A robot's moulded chest cover should show no screws from the front, so four hidden arms hold it to the frame's side plates. Take the point where an arm meets the inner face of its side plate as datum. The plate is 8 mm thick and can be reached from outside. The cover's boss, cored for a 2.9 mm tapping screw, ends 52 mm further forward and 50 mm further in toward the robot's middle, facing rearward. Two arms serve the left plate and two the right, in mirrored positions. Someone pushing on the chest may put 100 N on a single arm. Total demand is 1,200 a year.

The arm crosses from plate to boss as a diagonal strut, the shortest way between them. It is a flat profile, milled from 8 mm thick 6061, and it is symmetrical about its middle plane, so the same piece turned over fits the other side of the robot.

The foot is 10 mm wide and has an M3 thread 10 mm deep, so its screw comes in from outside through the side plate. The arms can then be fixed to the cover on the bench, and cover and arms go in together. At the other end a tab, 3 mm thick, lies against the boss, with a 3.4 mm hole for the tapping screw.

The strut is 7.7 mm deep near the foot. There 100 N at 45 mm gives 4,500 / (8 × 7.7² / 6) = 57 MPa, about a fifth of what 6061-T6 bears.

CAD program (build123d, mm):

```python
"""Cover arm. From its foot, which is y = 0, forward and inward to a boss of the chest cover."""

import math
from build123d import *

X, Y, Z = Vector(1, 0, 0), Vector(0, 1, 0), Vector(0, 0, 1)
PITCH = {2: 0.4, 2.5: 0.45, 3: 0.5, 4: 0.7, 5: 0.8, 6: 1, 8: 1.25}
CLEARANCE = {2: 2.4, 2.5: 2.9, 3: 3.4, 4: 4.5, 5: 5.5, 6: 6.6, 8: 9}
COUNTERBORE = {2: 4.4, 2.5: 5.2, 3: 6.2, 4: 7.8, 5: 9.5, 6: 11}
FRAME_Y = 120
ARM_REACH = {1: 52, -1: 54}
ARM_FOOT = {1: FRAME_Y, -1: 88}
ARM_Y = 70


def outline(*corners):
    """A flat face within the corners (u, v) or (u, v, radius of its rounding)."""
    points, arcs = [Vector(*c[:2]) for c in corners], []
    for k, corner in enumerate(corners):
        p, r = points[k], corner[2] if len(corner) > 2 else 0
        a, b = (points[k - 1] - p).normalized(), (points[(k + 1) % len(points)] - p).normalized()
        half = math.acos(max(-1, min(1, a.dot(b)))) / 2
        arcs.append((p + a * (r / math.tan(half)), p + (a + b).normalized() * (r / math.sin(half) - r), p + b * (r / math.tan(half))) if r else (p, None, p))
    return closed(arcs)


def closed(arcs):
    edges = []
    for (first, middle, last), following in zip(arcs, arcs[1:] + arcs[:1]):
        if middle is not None:
            edges.append(Edge.make_three_point_arc(first, middle, last))
        if (following[0] - last).length > 1e-5:
            edges.append(Edge.make_line(last, following[0]))
    return Face(Wire(edges))


def spot(axis, level, u=0, v=0):
    """The point (u, v) of the plane across an axis: (y, z) across X, (x, z) across Y, (x, y) across Z."""
    return Vector(level, u, v) if axis.X else Vector(u, level, v) if axis.Y else Vector(u, v, level)


def across(axis, level):
    return Plane(spot(axis, level), x_dir=Y if axis.X else X, z_dir=X if axis.X else -Y if axis.Y else Z)


def pad(sketch, axis, start, end, mode=Mode.ADD):
    """Extrudes a sketch, or several, along an axis from one level to another."""
    faces = [across(axis, start) * f for f in (sketch if isinstance(sketch, list) else [sketch])]
    extrude(faces, amount=end - start, dir=axis, mode=mode)


def drill(way, level, points, *steps):
    """Holes that enter at a level and run along way; each step is (diameter, depth)."""
    tools = [Solid.make_cylinder(d / 2, depth, Plane(spot(way, level, *p), z_dir=way)) for p in points for d, depth in steps]
    add(tools, mode=Mode.SUBTRACT)


def tap(way, level, points, m, depth, through=False):
    """Tapped holes; the core hole of a blind one runs on for two pitches."""
    drill(way, level, points, (m, depth), *([] if through else [(m - PITCH[m], depth + 2 * PITCH[m])]))


def clear(way, level, points, m, depth, sunk=0):
    """Clearance holes for screws, counterbored where the heads are sunk."""
    drill(way, level, points, (CLEARANCE[m], depth), *([(COUNTERBORE[m], sunk)] if sunk else []))


way = 1

tip, reach, blend = ARM_Y - ARM_FOOT[way], ARM_REACH[way], 3.5 if way > 0 else 30
with BuildPart() as arm:
    pad(outline((-5, 0), (-5, -10, 3), (4, -10, 3.5), (reach - 14, tip + 7, blend), (reach - 3, tip + 7, 3.3), (reach - 3, tip - 5), (reach, tip - 5), (reach, tip + 13, 3),
                (reach - 11, tip + 13, blend), (5, 0, 3)), Z, -4, 4)
    tap(-Y, 0, [(0, 0)], 3, 10, through=True)
    clear(-X, reach, [(tip, 0)], 3, 3)

result = arm.part
```
